- Needed: 3,000 a year, one per holding magnet.
- It carries and insulates a coil of 1,000 turns of 0.16 mm wire, 0.182 mm over the enamel, finished with 0.15 mm of tape. The long sides bow out by a tenth of the build.
- Datum: centre of the steel floor it stands on, z up.
- It slips over a steel pole 49 x 8 mm, R2. The surrounding wall is 65.5 x 21 mm, R4. Resin must run down outside the coil through at least 0.4 mm when the coil is centred, and its surface lies at z = 12.
- Two square terminals, 0.64 x 5 mm, lie along y at x = 31.3, z = 10.7, from y = ±0.5 outward. Each takes one wire end at y = ±3 and a lead at y = ±4.
- The leads rise below the terminals and need x = 30.5 to 32.1.
- A lead may be tugged down with 10 N before potting.
- Heat: soldering, then 115 °C for hours.

Soldering heat and 115 °C service call for a stiff, heat-resistant insulator that moulds thin: PBT-GF30, injection moulded.

The flanges reach 6 mm from the pole, which leaves 0.5 mm to the wall and ends them at x = 30.5, where the leads' room begins. Between them is a room about 8.9 mm high. A build of 4.2 mm on a barrel 1.2 mm off the pole fills it to 70%; bowed and taped, it reaches 5.97 mm.

The bore has 0.25 mm of play at the top and widens downward by 0.5° of draft, with a lead-in at the foot. Two slides moving along y open the winding room and core the terminal seats.

An ear on the upper flange grips the terminals in 0.60 mm square seats, 2 mm deep. The 10 N tug loads their edge with (10 + 6 x 25/2)/(0.64 x 2) = 66 MPa, which the plastic bears.

Two slots pass the wire ends. The start's slot runs in to the barrel's fillet, so that end stays clear of later layers.

CAD program (build123d, mm):

```python
"""Coil former."""

import functools
import math
from build123d import *

LENGTH = 70
WIDTH = 25
POLE_L, POLE_W, POLE_R = 49, 8, 2
FORMER_H, FLANGE_T = 10.8, 0.9
BORE_OFF = 0.25  # play on the pole at the narrow end of the bore
BARREL_OFF = 1.2
FLANGE_OFF = 6  # leaves 0.5 to the wall for the resin to run down
DRAFT, ROOT_R = 0.5, 0.3
BORE_LEAD_IN = 0.4
SLOT_W, FINISH_SLOT_L = 1, 1.4  # ways for the winding's ends in the upper flange
EAR_L, EAR_W, EAR_T = 2.4, 5, 1.6  # it keeps the solder 0.5 or more off the wall
PIN_OFF = 6.8
PIN = 0.64
PIN_SEAT = 2
PIN_PRESS = 0.04
PIN_X, PIN_Z = POLE_L / 2 + PIN_OFF, FORMER_H - FLANGE_T + EAR_T / 2  # on the former
SLOT_Y = (EAR_W + SLOT_W) / 2
SIDES = (1, -1)


def track(off, z=0):
    """The pole's outline, grown by off."""
    with BuildSketch(Plane.XY.offset(z)) as outline:
        RectangleRounded(POLE_L + 2 * off, POLE_W + 2 * off, POLE_R + off)
    return outline.sketch


def window(reach):
    """The room between the former's flanges, seen along x, to reach on each side; it opens by the slides' draft."""
    slope = math.tan(math.radians(DRAFT))
    middle = FLANGE_T + (POLE_W / 2 + FLANGE_OFF) * slope
    low = [(-reach, middle - reach * slope), (0, middle), (reach, middle - reach * slope)]
    with BuildSketch(Plane.YZ) as section:
        Polygon(*low, *[(y, FORMER_H - z) for y, z in reversed(low)], align=None)
    return section.sketch


def across(side, y):
    """A plane on the former, square to a pin and y from the middle; it looks toward the pin's tip."""
    return Plane((PIN_X, side * y, PIN_Z), x_dir=(1, 0, 0), z_dir=(0, side, 0))


@functools.cache
def former_bore():
    """The bore of the former: widest at its foot, which goes over the pole first."""
    foot = BORE_OFF + FORMER_H * math.tan(math.radians(DRAFT))
    with BuildPart() as bore:
        loft([track(foot + BORE_LEAD_IN), track(foot, BORE_LEAD_IN), track(BORE_OFF, FORMER_H)], ruled=True)
    return bore.part


@functools.cache
def make_former():
    with BuildPart() as former:
        extrude(track(FLANGE_OFF), amount=FORMER_H)
        # The ear for the pins; the window trims its underside
        with Locations((PIN_X, 0, PIN_Z + EAR_T / 2)):
            Box(EAR_L, EAR_W, 2 * EAR_T, align=(Align.CENTER, Align.CENTER, Align.MAX))
        extrude(window(WIDTH), amount=LENGTH, both=True, mode=Mode.SUBTRACT)
        extrude(track(BARREL_OFF), amount=FORMER_H)
        barrel = former.faces().filter_by(lambda face: abs(face.center().Z - FORMER_H / 2) < FLANGE_T)
        fillet([edge for edge in barrel.edges() if abs(edge.center().Z - FORMER_H / 2) > FLANGE_T], ROOT_R)
        add(former_bore(), mode=Mode.SUBTRACT)
        # The start of the wire leaves by the long slot, clear of the later layers; the finish by the short one
        with BuildSketch(Plane.XY.offset(FORMER_H)):
            for side, off in zip(SIDES, (BARREL_OFF + ROOT_R, FLANGE_OFF - FINISH_SLOT_L)):
                with Locations((POLE_L / 2 + off, side * SLOT_Y)):
                    Rectangle(FLANGE_OFF, SLOT_W, align=(Align.MIN, Align.CENTER))
        extrude(amount=-2 * FLANGE_T, mode=Mode.SUBTRACT)
        # Seats of the pins
        with BuildSketch(*[across(side, EAR_W / 2) for side in SIDES]):
            Rectangle(PIN - PIN_PRESS, PIN - PIN_PRESS)
        extrude(amount=-PIN_SEAT, mode=Mode.SUBTRACT)
    return former.part


result = make_former()
```
